- Job: one of two parallel bars that link the first and second nodes of the index finger's chain in a hand exoskeleton.
- The pins are M3 × 20 screws, 35 mm apart, each with a lock nut 4 mm high.
- At both pins the two bars stand outside other links, with 10.8 mm between their inner faces.
- The joints turn freely, through up to 90°, slowly and dry.
- Load: 173 N on the pair, push or pull, when the finger is blocked.
- The next finger's chain runs close by, so the stack should stay narrow.
- Two per device, 40 a year.

The screw limits the thickness: 20 − 4 − 10.8 leaves 5.2 mm for two bars, so 2.6 each at most. I take 2.2, which lets the screw stand 0.8 mm out of its nut and keeps the chain narrow.

That is enough. At 8 mm wide and with PLA at 3 GPa, the pair buckles at about 340 N, against 173. In pull, each bar carries 86.5 N past a 3.1 hole: 86.5 / (4.9 × 2.2) = 8 MPa.

It is a plain flat bar, printed solid on its face so that the beads run from pin to pin. Printed holes come out rough and tight, so both are drilled to 3.1, with small lead-ins. The ends run 4 mm past the pins.

The part in FreeCAD (millimetres):

```python
"""Index middle bar."""

import FreeCAD as App
import Part
from FreeCAD import Vector

BAR_W = 8
OUTER_T = 2.2  # thickness; thin, so that the stack stays narrow beside the next finger's chain
PIVOT, PIVOT_LEAD_IN = 3.1, 0.3  # drilled, and runs on an M3 screw
MIDDLE_INDEX = 35


def bore_tool(d, length, mouth, depth):
    """What a hole along z takes away, centred, with a lead-in at both ends."""
    bore = Part.makeCylinder(d / 2, length - 2 * depth, Vector(0, 0, depth - length / 2))
    bottom = Part.makeCone(mouth / 2, d / 2, depth, Vector(0, 0, -length / 2))
    top = Part.makeCone(d / 2, mouth / 2, depth, Vector(0, 0, length / 2 - depth))
    return bore.multiFuse([bottom, top]).removeSplitter()


def pivot_tool(length, d=PIVOT):
    return bore_tool(d, length, d + 2 * PIVOT_LEAD_IN, PIVOT_LEAD_IN)


length = MIDDLE_INDEX
thick = OUTER_T
spares = ()

hole = pivot_tool(thick)
link = Part.makeBox(length + BAR_W, BAR_W, thick, Vector(-BAR_W / 2, -BAR_W / 2, -thick / 2))
for x in (0, *spares, length):
    link = link.cut(hole.translated(Vector(x, 0, 0)))

result = link
Part.show(result)
```
